While their adhesive cures, twenty motor magnets must stand at an even 18 degree pitch and level at the rear, round a steel seat 39.14 mm in diameter. Each magnet is 15 degrees wide, 39.2 mm inside, 43.2 mm outside and 13 mm long; 1 mm behind their rear ends the seat has a lip 40.6 mm across, and whatever sets the pitch stays in the rotor, at up to 100 °C and 1,530 rpm, inside a fixed bore of 44 mm. One is used in each motor, 1,500 a year.

It stays between the magnets, so it must not carry flux from one to the next. Twenty equal fingers on a thin ring suit moulding, and I choose PA6 V0 with four edge gates, which keep the ring round.

The ring is 1 mm thick and fills the space between lip and magnets, so the magnets stand level on it. Its 39.3 mm bore slips over the seat. At 42.4 mm outside it stays below the magnets' faces and well clear of the fixed bore.

The gap between neighbouring magnets is 3 degrees, or 1.03 mm at the fingers' inner edge. Each finger is 0.9 mm wide, which leaves less than 0.1 mm on either side. Fingers 2.5 mm long are enough to set the pitch, since the adhesive does the holding. Their tips are chamfered, so the magnets slide in.

CAD program (CadQuery, mm):

```python
"""Magnet spacer. A comb that sets the magnets' pitch while their glue cures; they stand on its ring, at z = 0"""

import cadquery as cq

EDGE = 0.3
BREAK = 0.2
STATOR_BORE = 44
MOULDED_PLAY = 0.1
POLES, MAGNET_T, MAGNET_ARC, AIR_GAP = 20, 2, 15, 0.4
SPACER_D, SPACER_T, FINGER_W, FINGER_L = 42.4, 1, 0.9, 2.5
YOKE_D = STATOR_BORE - 2 * (AIR_GAP + MAGNET_T)


bore = YOKE_D + MOULDED_PLAY
finger = (
    cq.Workplane("XY")
    .box((SPACER_D - bore) / 2 - BREAK, FINGER_W, FINGER_L, centered=(True, True, False))
    .translate(((bore + SPACER_D) / 4, 0, 0))
    .faces(">Z")
    .edges("|X")
    .chamfer(EDGE)
)
fingers = (
    cq.Workplane("XY")
    .polarArray(0, MAGNET_ARC / 2 + 180 / POLES, 360, POLES)
    .eachpoint(lambda loc: finger.val().moved(loc))
)
spacer = (
    cq.Workplane("XY")
    .circle(SPACER_D / 2)
    .circle(bore / 2)
    .extrude(-SPACER_T)
    .union(fingers)
)

result = spacer
```
